This is the front part of a robot's suspension arm. It joins two upright plates to the bearing barrel of a swivelling wheel.

Datum: the barrel's axis, at the boom's mid-height. Measure x inboard, y rearward, z up.

- Barrel: steel, 40 mm outside, from z -26 to 24.
- Plates: 4 mm steel, 20 mm apart, centred on x 55. Their front edges are at y 97, and they offer a flat to about y 135. An M8 bolt lines them up with the boom at y 113, z 0.
- The wheel's fork turns below the boom, its top at z -29.

At a threshold the wheel pushes back with 740 N and up with 670 N, acting at y 45, z -129. The whole arm swings 10 degrees each way, near the floor in dust and splashes. We need one for each side, 40 a year.

A 55 mm sidestep over a short length could be made from two mitred pieces, but that puts a weld in the bend. One bent tube avoids it.

We take rectangular tube, 20 x 40 x 2 mm, in S235. Its 20 mm fits between the plates, and its 40 mm stands upright, within the barrel's height and 9 mm above the fork. It is bent once by 35 degrees, the easy way, on a 60 mm radius. The first 37.5 mm stay straight, so the bend starts where the plates end.

The front end is coped to 40 mm, so that it wraps the barrel for welding. A 9 mm cross hole takes the M8 bolt that lines the parts up; welds carry the load.

The threshold loads the tube most beside the barrel, with about 90 N m of upright bending and 72 N m of twist. Together that makes about 70 MPa, under a third of yield.

CAD program (FreeCAD, mm):

```python
"""Boom. It starts along -y and bends toward +x.

The origin is the middle of its rear end, 55 inboard of the barrel's axis and 135 behind it; x runs outboard here.
"""

import math
import FreeCAD as App
import Part
from FreeCAD import Vector

FRONT_STEM = (255, -383)
TUBE_WALL = 2
CHEEK_X = 186
CHEEK_T, BOOM_W, BOOM_H, BOOM_Z, BOOM_BACK, BOOM_BEND, BOOM_R = 4, 20, 40, 205, -248, 35, 60
BOOM_X = CHEEK_X + CHEEK_T + BOOM_W / 2
BOOM_BOLT = (-270, BOOM_Z)
BARREL_D = 40
COPE = 17
BOOM_TIP = (FRONT_STEM[0] - BOOM_X - BOOM_R * (1 - math.cos(math.radians(BOOM_BEND)))) / math.sin(math.radians(BOOM_BEND))
BOOM_RUN = BOOM_BACK - FRONT_STEM[1] - BOOM_R * math.sin(math.radians(BOOM_BEND)) - BOOM_TIP * math.cos(math.radians(BOOM_BEND))


def rounded_rectangle(w, h, r):
    x, z = w / 2, h / 2
    k = r * (1 - math.sqrt(0.5))
    edges = [
        Part.LineSegment(Vector(r - x, 0, -z), Vector(x - r, 0, -z)),
        Part.Arc(Vector(x - r, 0, -z), Vector(x - k, 0, k - z), Vector(x, 0, r - z)),
        Part.LineSegment(Vector(x, 0, r - z), Vector(x, 0, z - r)),
        Part.Arc(Vector(x, 0, z - r), Vector(x - k, 0, z - k), Vector(x - r, 0, z)),
        Part.LineSegment(Vector(x - r, 0, z), Vector(r - x, 0, z)),
        Part.Arc(Vector(r - x, 0, z), Vector(k - x, 0, z - k), Vector(-x, 0, z - r)),
        Part.LineSegment(Vector(-x, 0, z - r), Vector(-x, 0, r - z)),
        Part.Arc(Vector(-x, 0, r - z), Vector(k - x, 0, k - z), Vector(r - x, 0, -z)),
    ]
    return Part.Face(Part.Wire([e.toShape() for e in edges]))


def box_section(w, h, wall=TUBE_WALL):
    outer = rounded_rectangle(w, h, 1.5 * wall)
    inner = rounded_rectangle(w - 2 * wall, h - 2 * wall, 0.5 * wall)
    return outer.cut(inner).Faces[0]


BOOM_STEM = (FRONT_STEM[0] - BOOM_X, FRONT_STEM[1] - BOOM_BACK)

section = box_section(BOOM_W, BOOM_H)
run = section.extrude(Vector(0, -BOOM_RUN, 0))

bend_centre = Vector(BOOM_R, -BOOM_RUN, 0)
bend_start = section.translated(Vector(0, -BOOM_RUN, 0))
bend = bend_start.revolve(bend_centre, Vector(0, 0, 1), BOOM_BEND)

bend_end = bend_start.rotated(bend_centre, Vector(0, 0, 1), BOOM_BEND)
tip_dir = Vector(math.sin(math.radians(BOOM_BEND)), -math.cos(math.radians(BOOM_BEND)), 0)
tip = bend_end.extrude(tip_dir * (BOOM_TIP - COPE))

boom = run.multiFuse([bend, tip]).removeSplitter()

bolt_hole = Part.makeCylinder(4.5, BOOM_W + 2, Vector(-BOOM_W / 2 - 1, BOOM_BOLT[0] - BOOM_BACK, 0), Vector(1, 0, 0))
barrel = Part.makeCylinder(BARREL_D / 2, BOOM_H + 2, Vector(*BOOM_STEM, -BOOM_H / 2 - 1))
boom = boom.cut(bolt_hole).cut(barrel)

result = boom
Part.show(result)
```
